In a two-axis camera gimbal, this link turns with the roll motor and carries the arm that holds everything beyond it. Distances count from the motor's axis and from its rotor face.

- Rotor face: a boss 7.95 mm across and 3 mm high, with three M2 threads, 3 mm deep, on a 12 mm circle. One lies toward the arm. Assembly uses M2 × 6 pan-head screws here.
- Arm: 4 mm thick and 24 mm wide. Its end butts against this link on the side away from the motor, centred 24.5 mm from the axis. It has two M2 threads 17 mm apart.
- Behind the rotor face there is 3 mm of free space, but only 1.4 mm over three fixed screw heads that lie 14 to 18.5 mm from the axis. Ahead of it, a swinging sensor leaves 6 mm near the axis.
- Load: 18 N in a hard landing, across the axis and 37.5 mm ahead of the rotor face. Flexing here blurs the picture.
- 15,000 a year.

The load acts well ahead of the link and twists it, so stiffness decides the thickness. A 4 mm plate is about 2.4 times as stiff in twist as a 3 mm one. It is fine-blanked from 6061-T6, because the outline is flat and the number pays for the die.

An M2 × 6 screw through 4 mm would reach only 2 mm into the rotor. A recess 17 mm across and 1 mm deep gives it the full 3 mm, and leaves the heads only 0.6 mm proud on the sensor's side. An 8 mm bore centres the link on the boss.

The head is 26 mm across and the neck 20 mm, with two slots. The foot is 24 mm wide like the arm, and runs 0.5 mm past its outer face. The arm's screws go in from the motor side, where 1.6 mm heads fit the 3 mm gap. Recess and bore are milled, and the screw holes are drilled in a jig that locates in the bore.

The model, in CadQuery:

```python
"""Roll bar."""

from math import cos, radians, sin
import cadquery as cq

HOLDER_Y = 26.5  # from the motor's axis to the outer face of the arm that butts on
M2_CLEAR = 2.2
FRAME_T, BRACKET_T = 4, 3
TUMBLED_EDGE = 0.2
BLEND_R, CORNER_R = 3.5, 1
NECK_W = 20
ARM_FOOT = 24
FLARE_L = 6
SHORT_FOOT_L = 4.5
SLOT_W, SLOT_Y = 3.5, 4.25
JOINT_PITCH = 17  # the two M2 screws of each butt joint
JOINT_LIP = 0.5
BAR_HEAD_D = 26
BAR_RECESS_D, BAR_RECESS = 17, FRAME_T - BRACKET_T
BAR_SLOT_FROM, BAR_SLOT_TO = 10.5, 19
BOSS_D = 8
FACE_CIRCLE = 12
BAR_JOINT = HOLDER_Y - FRAME_T / 2
JOINT_Y = (-JOINT_PITCH / 2, JOINT_PITCH / 2)


def polar(radius, angle):
    return radius * cos(radians(angle)), radius * sin(radians(angle))


FACE_HOLES = [polar(FACE_CIRCLE / 2, 120 * k) for k in range(3)]

# A round head, a neck with two slots, and a flared foot.
length = HOLDER_Y + JOINT_LIP
side = [
    (0, NECK_W / 2),
    (length - SHORT_FOOT_L - FLARE_L, NECK_W / 2),
    (length - SHORT_FOOT_L, ARM_FOOT / 2),
    (length, ARM_FOOT / 2),
]
head = cq.Workplane("XY").circle(BAR_HEAD_D / 2).extrude(FRAME_T)
arm = (
    cq.Workplane("XY")
    .polyline([(x, -y) for x, y in side] + side[::-1])
    .close()
    .extrude(FRAME_T)
    .union(head)
)
arm = arm.edges("|Z and (not >X)").fillet(BLEND_R)
arm = arm.edges("|Z and >X").fillet(CORNER_R)

# Breaks the outlines of a plate's two faces.
arm = arm.faces("<Z or >Z").edges().chamfer(TUMBLED_EDGE)

# An arm that sits on a motor's face, centred by its boss.
bar = (
    arm.faces(">Z")
    .workplane(origin=(0, 0, FRAME_T))
    .hole(BOSS_D)
    .pushPoints([((BAR_SLOT_FROM + BAR_SLOT_TO) / 2, y) for y in (-SLOT_Y, SLOT_Y)])
    .slot2D(BAR_SLOT_TO - BAR_SLOT_FROM, SLOT_W)
    .cutThruAll()
    .pushPoints(FACE_HOLES + [(BAR_JOINT, y) for y in JOINT_Y])
    .hole(M2_CLEAR)
    .pushPoints([(0, 0)])
    .hole(BAR_RECESS_D, BAR_RECESS)
)

result = bar
```
